We need the guard that closes the side of a bag-emptying robot's fixed base, so that hands and most dust stay away from the turning stops inside. Datum: top of the steel base plate, and the vertical slewing axis.
- It stands on the base plate, which is 710 mm wide.
- Inside, two stop posts reach out to radius 291.9 mm.
- Above, a turning skirt of outer radius 290.1 mm has its lower edge 96 mm up. Leave at least 3 mm.
- At the back a cable hood of 3 mm sheet, 170 mm wide and 88 mm high outside, starts 285 mm from the axis. The cables need an opening 120 mm wide there, and no gap may show beside the hood.

It bears nothing but knocks, indoors. We build 100 a year.

The posts and the hood leave little choice of radius. Inside it must exceed 291.9 mm. Outside it must stay below 297.4 mm, where the hood's outer corners lie, or gaps open beside the hood.

I take 3 mm S235 sheet with an outer radius of 296.8 mm, so the inside is 293.76 mm. That leaves 1.9 mm to the posts. A radius of 295 mm would leave less than 0.1 mm, which rolling can't hold: many shells would foul them.

A strip is laser cut, deburred while flat and rolled; no tool is needed. It stays open by 16.3° to each side of the hood's middle. The opening is then about 165 mm wide. Its edges end 0.2 mm in front of the hood's side walls. With a radius of 295 mm they would end 5 mm inside these walls, and a slit of about 1.6 mm would stay open on each side. At 92 mm high it leaves 4 mm below the skirt. It is welded to the base plate and powder coated.

The model, in OpenSCAD:

```openscad
// Drum.

$fn = 360;

T3 = 3.04;
T19 = 19.05;
WELD_GAP = 0.2;
DECK_TOP = 135;
BASE_TOP = DECK_TOP + T19;
DRUM_R = 296.8;  // clears the stop posts, and brings the edges in front of the hood's side walls
DRUM_TOP = 246;
HOOD_FROM = 285;
DRUM_GAP = acos((HOOD_FROM - WELD_GAP) / DRUM_R);

function polar(r, angle) = [r * cos(angle), r * sin(angle)];

// The section of a rolled shell of outer radius r, open by gap degrees to each side of +X.
module rolled(r, t, gap) {
    difference() {
        circle(r);
        circle(r - t);
        polygon([[0, 0], for (k = [-2:2]) polar(2 * r, gap * k / 2)]);
    }
}

linear_extrude(DRUM_TOP - BASE_TOP)
    rolled(DRUM_R, T3, DRUM_GAP);
```
